- The task: clamp a rubber bellows onto the rim of a plastic drum, evenly all round, so that no water enters a robotic mower.
- Datum: the drum's axis and its rim, whose outer radius is 66 mm.
- Six pads with pilots for 3.9 mm screws stand on a radius of 69 mm, 1.2 mm above the rim.
- The rubber flange reaches out to 65 mm. Its bead, from 62 to 63.6 mm, stands 0.35 mm above the pads. Pressed level with them, it pushes back with about 1.3 N per mm of length.
- A moving yoke comes down to 8 mm above the rim. Screw heads are 3.2 mm high.
- Inside, keep clear of a sliding cup of 46 mm radius. Outside, keep clear of a lead nut 14 mm across, which comes down past the rim with its middle 84 mm from the axis.
- Indoors of the seal, but damp. 20,000 a year.

Stiffness between the screws decides it. They stand 69 mm apart, and the bead gives up its seal if the ring bows by much of 0.35 mm.

A flat steel ring 2 mm thick and 16 mm wide bows by about 0.03 mm: 1.3 × 69⁴ / (384 × 210,000 × 10.7), with twist left out. Glass-filled nylon of the same section is some 30 times softer and would bow by about 1 mm if the load stayed the same. The bead stands only 0.35 mm high, so midway between the screws the ring would give way until the bead hardly pressed. A thicker plastic ring finds little room: pads, ring and screw heads already take 6.4 of the 8 mm under the yoke.

The bore of 118 mm covers the bead from inside and stays well clear of the cup. The outside of 150 mm leaves 3.8 mm of metal beyond the 4.4 mm holes, and 2 mm of air to the lead nut.

Galvanised sheet is enough behind the seal. A die punches the holes first, then bore and rim; tumbling takes off the burr.

CAD program (OpenSCAD, mm):

```openscad
// Bellows ring. Its underside, z = 0, lies on the pads, 1.2 mm above the drum's rim.

$fn = 180;

CLEAR = 4.4;
RING_SCREW_R = 69;
RING_D = 150;
RING_BORE = 118;
RING_T = 2;

eps = 0.01;

module tube(d, bore, length) {
    difference() {
        cylinder(d = d, h = length);
        translate([0, 0, -eps])
            cylinder(d = bore, h = length + 2 * eps);
    }
}

difference() {
    tube(RING_D, RING_BORE, RING_T);
    for (i = [0:5])
        rotate([0, 0, i * 60])
            translate([RING_SCREW_R, 0, -eps])
                cylinder(d = CLEAR, h = RING_T + 2 * eps);
}
```
